In a robot's wrist, a drive turns through a right angle into a reducer. This gear is the driven one of the pair. Quantity: 1,000 a year.

Datum: the point where both axes cross, along the driven axis.
- Mate: 30 straight teeth, module 2.5, equal speed, 90°.
- Bearing: 60 × 85 × 13 mm, from 42 to 55 mm. Shim rings of 0.5 mm in all go between gear and bearing to set the mesh.
- The reducer's input gear has a shoulder at 59 mm and a keyed stub, 20 mm thick and 27 mm long, which reaches back into this gear. The key is 6 mm wide.
- It is fitted through an 80 mm opening.
- Peak torque 49 N m; 1,260 rpm; grease.

Equal speed at 90° means 30 teeth on a 45° cone, 75 mm at the pitch circle. The pitch speed is then π × 0.075 × 21 = 4.9 m/s, slow enough for straight milled teeth, which cost less than spiral ones. Over the tips the gear measures 78.5 mm and just passes the 80 mm opening.

The teeth are 13 mm long. At peak they carry 49 / 0.033 = 1,480 N at mid-length, about 130 MPa at the root. Case-hardened 16MnCr5 takes that with room for wear.

Behind the teeth, a 66 mm shoulder ends at 41.5 mm, where the shims lie. A 60 mm journal, 0.012 mm over size for a press fit, carries the bearing and ends at 59 mm against the reducer's input gear. The 20 mm bore and its keyway run right through for the stub.

The model, in build123d:

```python
"""J5 bevel gear."""

import math
from collections import namedtuple
from build123d import *

X, Y, Z = Vector(1, 0, 0), Vector(0, 1, 0), Vector(0, 0, 1)
Mitre = namedtuple("Mitre", "module teeth face hub bore key_bore")
Bearing = namedtuple("Bearing", "code bore outside width")


def sin(degrees):
    return math.sin(math.radians(degrees))


def cos(degrees):
    return math.cos(math.radians(degrees))


def plane_at(origin, out, x=None):
    return Plane(origin, x_dir=x or (Y if abs(Vector(out).normalized().X) > 0.999 else X), z_dir=out)


KEYS = {20: (6, 6, 3.5), 24: (8, 7, 4), 35: (10, 6, 3.5), 50: (14, 6, 3.5)}  # DIN 6885: width, height, depth in the shaft
TIGHT = 0.006
J5_GEAR_SEAT = 42
B61912 = Bearing("61912", 60, 85, 13)
BACKLASH = 0.12
BEVEL_BACKLASH = 0.06
SHIM = 0.5


def bevel_hub(shoulder, bearing, seat, end):
    """Radius and distance from the apex of a bevel gear's shoulder and journal."""
    journal = bearing.bore / 2 + TIGHT
    return (shoulder, seat - SHIM), (journal, seat - SHIM), (journal, end)


J5_BEVEL_GEAR = Mitre(2.5, 30, 13, bevel_hub(33, B61912, J5_GEAR_SEAT, 59), ((10, 59),), 20)


def outline(corners, plane=Plane.XY):
    """A face through the corners (u, v) or (u, v, radius)."""
    face = Face(Wire.make_polygon([c[:2] for c in corners]))
    for corner in corners:
        if len(corner) == 3:
            face = face.fillet_2d(corner[2], [face.vertices().sort_by_distance((*corner[:2], 0))[0]])
    return plane * face


def spin(profile, origin=(0, 0, 0), axis=Z, mode=Mode.ADD):
    """Revolves a profile of (radius, height) about an axis."""
    plane = plane_at(origin, axis)
    revolve(outline(profile, Plane(origin, x_dir=plane.x_dir, z_dir=-plane.y_dir)), Axis(origin, axis), mode=mode)


def keyway_top(d):
    return d / 2 - KEYS[d][2] + KEYS[d][1] + 0.3


def keyway(d, start, end):
    """A hub's keyway, toward +x."""
    with Locations((0, 0, start)):
        Box(keyway_top(d), KEYS[d][0], end - start, align=(Align.MIN, Align.CENTER, Align.MIN), mode=Mode.SUBTRACT)


def flank(module, teeth, over=0, backlash=BACKLASH):
    """An involute flank from root to tip: radius, and the angle from the tooth's middle in degrees."""
    pitch = module * teeth / 2
    base, root, tip = pitch * cos(20), pitch - 1.25 * module, pitch + module + over

    def involute(r):
        angle = math.acos(min(base / r, 1))
        return math.tan(angle) - angle

    half = (math.pi * module / 2 - backlash) / (2 * pitch) + involute(pitch)
    return [(r, math.degrees(half - involute(r))) for r in (root + (tip - root) * k / 4 for k in range(5))]


def mitre_point(gear, height, share=1):
    """Radius and distance from the apex of a point that stands at this height over the pitch cone, at a share of the cone's length."""
    pitch = gear.module * gear.teeth / 2
    return share * (pitch + height * cos(45)), share * (pitch - height * sin(45))


def mitre_toe(gear):
    return 1 - gear.face * cos(45) / (gear.module * gear.teeth / 2)


def mitre_blank(gear):
    toe, back = mitre_toe(gear), -1.5 * gear.module
    front, heel = mitre_point(gear, back, toe), mitre_point(gear, back)
    (hub, end), (bore, _) = gear.hub[-1], gear.bore[0]
    return [(gear.bore[-1][0], front[1]), front, mitre_point(gear, gear.module, toe), mitre_point(gear, gear.module), heel, (gear.hub[0][0], heel[1]),
            *gear.hub[:-1], (hub, end - 0.5), (hub - 0.5, end), (bore + 0.5, end), (bore, end - 0.5), *gear.bore[1:]]


def mitre_gap(gear, share):
    """One flank of the tooth gap that lies toward +x, from root to past the tip."""
    virtual = gear.teeth / cos(45)
    points = []
    for r, angle in flank(gear.module, virtual, 0.6, BEVEL_BACKLASH)[::2]:
        radius, z = mitre_point(gear, r - gear.module * virtual / 2, share)
        turn = 180 / gear.teeth - angle / cos(45)
        points.append(Vector(radius * cos(turn), radius * sin(turn), z + radius * (1 - cos(turn))))
    return points


gear = J5_BEVEL_GEAR

with BuildPart() as gap:
    sections = []
    for share in (mitre_toe(gear) - 0.04, 1.04):
        left = mitre_gap(gear, share)
        right = [Vector(p.X, -p.Y, p.Z) for p in left]
        sections.append(Face(Wire([Edge.make_three_point_arc(*left), Edge.make_line(left[2], right[2]), Edge.make_three_point_arc(*right[::-1]), Edge.make_line(right[0], left[0])])))
    loft(sections, ruled=True)
with BuildPart() as wheel:
    spin(mitre_blank(gear))
    with PolarLocations(0, gear.teeth, 180 / gear.teeth):
        add(gap.part, mode=Mode.SUBTRACT)
    keyway(gear.key_bore, 0, gear.hub[-1][1])

result = wheel.part
```
